We need the sill and back wall of the slot through which the robot's laser scanner looks ahead. It hides the frame behind the scanner.

Datum: the robot's vertical axis and the floor, "ahead" being the driving direction. The slot runs from 262 to 305 mm high at the axis; the shell above forms its roof, which rises ahead by 1°. Below lies a lamp ring, its top at 240 mm. The column's outer radius is 243.5 mm there and about 240 at the sill. At the sides the piece meets the front shell in the plane across the axis.

The scanner's body is 62 mm square, centred 172 ahead, and reaches 266 high. Its window spans 266 to 294 under a head of 30 mm radius, and needs at least 210° of clear view.

Fixing: M4 threads in the deck, 208 high, at 90 mm to each side and 98 ahead. No load beyond cleaning; 2,000 a year.

The view decides the back wall. A flat one would cut off the sides, so it curves: 280 mm radius about a point 148 mm behind the axis. On the centre line it stands 132 mm ahead, 10 mm clear of the scanner's head. Seen from the scanner it leaves 2 × (180° − asin(280/320)) = 238°.

The sill is 3 mm thick and lies 4 mm below the scanner's window. A 68 mm square opening clears the scanner's body by 3 mm all round.

The deck's threads lie inside the back wall, out of sight. Two round wells reach down to them, with a 10 mm bore for the screw head and a 3 mm floor under it.

ABS suits a visible cover without load. One injection moulding joins sill, wall and wells. The back wall is 3.6 mm thick at the sill and 2.7 mm at its top, with 0.6° of draft on each face, and its foot is rounded with 1.5 mm.

The model, in CadQuery:

```python
"""Collar. The sill and the back wall of the scanner's slot."""

from functools import cache
from math import hypot, radians, tan
import cadquery as cq

SHELL_WALL = 3.5
WALL = 3
SEAM = 0.5
DRAFT = 1
INSIDE_ROUND = WALL / 2  # where two moulded walls meet
RING_TOP = 240
COLUMN = [(243.5, RING_TOP), (233.5, 300), (225.5, 365), (217, 450), (211.5, 540), (209, 630), (207, 780), (205.8, 930)]  # radius, height
COLUMN_ENDS = (252, 195), (205.5, 980)
SLOT_Z, SLOT_TOP = 262, 305  # the scanner's slot
BULKHEAD_R, BULKHEAD_Y, BULKHEAD_T = 280, -148, 4
DECK_Z = 204
DECK_T = 4
DECK_TOP = DECK_Z + DECK_T
WELL = (90, 98)
SCANNER_Y = 172
SCANNER_W = 62
CLEAR = {3: 3.4, 4: 4.5, 5: 5.5, 6: 6.6}
FAR = 1200
SIDES = (-1, 1)


def slope(degrees):
    return tan(radians(degrees))


def slab(x=(-FAR, FAR), y=(-FAR, FAR), z=(-FAR, FAR)):
    size = [max(v) - min(v) for v in (x, y, z)]
    return cq.Workplane("XY").box(*size, centered=False).translate((min(x), min(y), min(z)))


def above(z, degrees):
    """All that lies over a plane through height z on the axis, which rises ahead (+y)."""
    return slab(z=(0, FAR)).rotate((0, 0, 0), (1, 0, 0), degrees).translate((0, 0, z))


@cache
def column(inset=0):
    points = [(r - inset, z) for r, z in (COLUMN_ENDS[0], *COLUMN, COLUMN_ENDS[1])]
    return (
        cq.Workplane("XZ")
        .spline(points)
        .lineTo(0, points[-1][1])
        .lineTo(0, points[0][1])
        .close()
        .revolve(360, (0, 0, 0), (0, 1, 0))
    )


def cone(at, r, length, degrees):
    """An upright cone that widens upwards from radius r."""
    return cq.Workplane(obj=cq.Solid.makeCone(r, r + length * slope(degrees), length, cq.Vector(*at), cq.Vector(0, 0, 1)))


def boss(at, d, length=70):
    """A boss from its seat into the wall that carries it."""
    return cone(at, d / 2, length, 0.6)


def rod(at, d, length):
    return cq.Workplane("XY", origin=at).circle(d / 2).extrude(length)


def bulkhead(r, lean=0):
    return cone((0, BULKHEAD_Y, SLOT_Z - 20), r, 80, lean)


def on_bulkhead(p):
    return abs(p.z - SLOT_Z) < 0.01 and abs(hypot(p.x, p.y - BULKHEAD_Y) - BULKHEAD_R) < 0.5


# the inside of the shell, rounded where its wall meets the ceiling
room = (
    column(SHELL_WALL)
    .intersect(slab(z=(0, SLOT_Z - WALL)))
    .faces(">Z")
    .edges()
    .fillet(INSIDE_ROUND)
)
back_wall = (
    bulkhead(BULKHEAD_R, -0.6)
    .intersect(column())
    .intersect(slab(z=(SLOT_Z - WALL, FAR)))
    .cut(above(SLOT_TOP - SEAM, DRAFT))
)

collar = (
    column()
    .intersect(slab(z=(RING_TOP, SLOT_Z)))
    .cut(room)
    .union(back_wall)
    .cut(bulkhead(BULKHEAD_R - BULKHEAD_T, 0.6))
    .intersect(slab(y=(SEAM / 2, FAR)))
)
collar = (
    collar.edges()
    .filter(lambda e: all(on_bulkhead(e.positionAt(t)) for t in (0, 0.5, 1)))
    .fillet(INSIDE_ROUND)
)

for s in SIDES:  # screw wells down to the deck
    x, y = s * WELL[0], WELL[1]
    collar = (
        collar.union(
            cq.Workplane("XY", origin=(x, y + 8, SLOT_Z - WALL)).box(22, 20, WALL, centered=(True, True, False))
        )
        .union(boss((x, y, DECK_TOP), 15, SLOT_Z - DECK_TOP))
        .cut(boss((x, y, DECK_TOP + WALL), 10, SLOT_Z - DECK_TOP))
        .cut(rod((x, y, DECK_TOP), CLEAR[4], WALL))
    )

window = (
    cq.Workplane("XY", origin=(0, SCANNER_Y, SLOT_Z - WALL))
    .box(SCANNER_W + 6, SCANNER_W + 6, WALL, centered=(True, True, False))
    .edges("|Z")
    .fillet(10)
)

result = collar.cut(window)
```
